A sprung pin locks our valve drive when the air fails. This part closes the bore behind the pin, seats its spring and stops the pin when air draws it back. There are two locks in a valve, so 120 a year.

Depths count from the front of the aluminium manifold. The port has an M26 x 1 thread to 4.5 mm, then a clear 25 mm bore to a shoulder at 6 mm, where the pin's 22 mm bore begins. The pin's back is a ring of 15.5 to 21.9 mm. It must stop 6 mm deep. The spring is 14 mm outside and reaches 7.5 mm into the pin; it must never be pressed shorter than 12 mm, where it gives 82 N.

Air at 0.6 MPa pulls the pin back with 198 N. Any air behind the pin must escape freely. A sheet panel covers the port 1 mm in front of the manifold. The plug is fitted from the front.

The plug sets two lengths, the pin's stop and the spring's room, so its depth can't depend on how far someone turns it. Its 24.6 mm nose is screwed home on the port's shoulder, 6 mm down. The plug is 6 mm thick, so its outer face ends level with the manifold, clear of the panel.

A pocket 14.5 mm wide and 4.5 deep takes the spring. With the 7.5 mm inside the pin, that leaves the spring 12 mm when the pin is back. The pin's ring lands on the flat rim round the pocket. Under the spring there is still a floor of 1.5 mm.

A 2 mm hole through the middle lets the space behind the pin breathe. Without it, air leaking past the pin's seal would build up and hold the pin in its catch.

It is turned from C360 brass, which cuts a clean fine thread. The load is small: 198 N over about 3 mm of M26 thread is under 1 MPa. Two blind 2.5 mm holes take a pin spanner.

CAD program (build123d, mm):

```python
"""Lock plug. M26 x 1; its nose is screwed home on the port's shoulder. It seats the spring, stops the pin and vents the room behind it."""

import math
from build123d import *

UP = (0, 0, 1)
DOWN = (0, 0, -1)
SIDES = (-1, 1)
POINT = 0.3  # a drill's point, in diameters
BREAK = 0.5
RELIEF_DEPTH = 0.7
KEY_D = 2.5
LOCK_THREAD, LOCK_THREAD_L, LOCK_PLUG_L, LOCK_KEY_X, VENT_D = 26, 4, 6, 9.5, 2
LOCK_SPRING_OD = 14
LOCK_SPRING_DEPTH = 1.5


def turned(outline):
    """A solid of revolution about z from (radius, z) corners."""
    with BuildPart() as part:
        with BuildSketch(Plane.XZ):
            with BuildLine():
                Polyline(*outline, close=True)
            make_face()
        revolve(axis=Axis.Z)
    return part.part


def sink(places, way, outline):
    """Cuts a round hole of (radius, depth) steps at each place."""
    tool = turned([(0, 0), *outline] + ([(0, outline[-1][1])] if outline[-1][0] else []))
    with Locations(*[Plane(origin=place, z_dir=way) for place in places]):
        add(tool, mode=Mode.SUBTRACT)


def hole_mouth(d, lead, angle=45):
    return [(d / 2 + lead, 0), (d / 2, lead / math.tan(math.radians(angle)))] if lead else [(d / 2, 0)]


def bored(places, way, d, depth, lead=0, angle=45):
    sink(places, way, [*hole_mouth(d, lead, angle), (d / 2, depth)])


def drilled(places, way, d, depth):
    sink(places, way, [(d / 2, 0), (d / 2, depth), (0, depth + POINT * d)])


r, nose = LOCK_THREAD / 2, LOCK_THREAD / 2 - RELIEF_DEPTH
with BuildPart() as part:
    add(turned([(0, 0), (r - BREAK, 0), (r, BREAK), (r, LOCK_THREAD_L - BREAK), (r - BREAK, LOCK_THREAD_L),
                (nose, LOCK_THREAD_L), (nose, LOCK_PLUG_L), (0, LOCK_PLUG_L)]))
    bored([(0, 0, LOCK_PLUG_L)], DOWN, LOCK_SPRING_OD + BREAK, LOCK_PLUG_L - LOCK_SPRING_DEPTH)
    Hole(VENT_D / 2)
    drilled([(s * LOCK_KEY_X, 0, 0) for s in SIDES], UP, KEY_D, KEY_D)

result = part.part
```
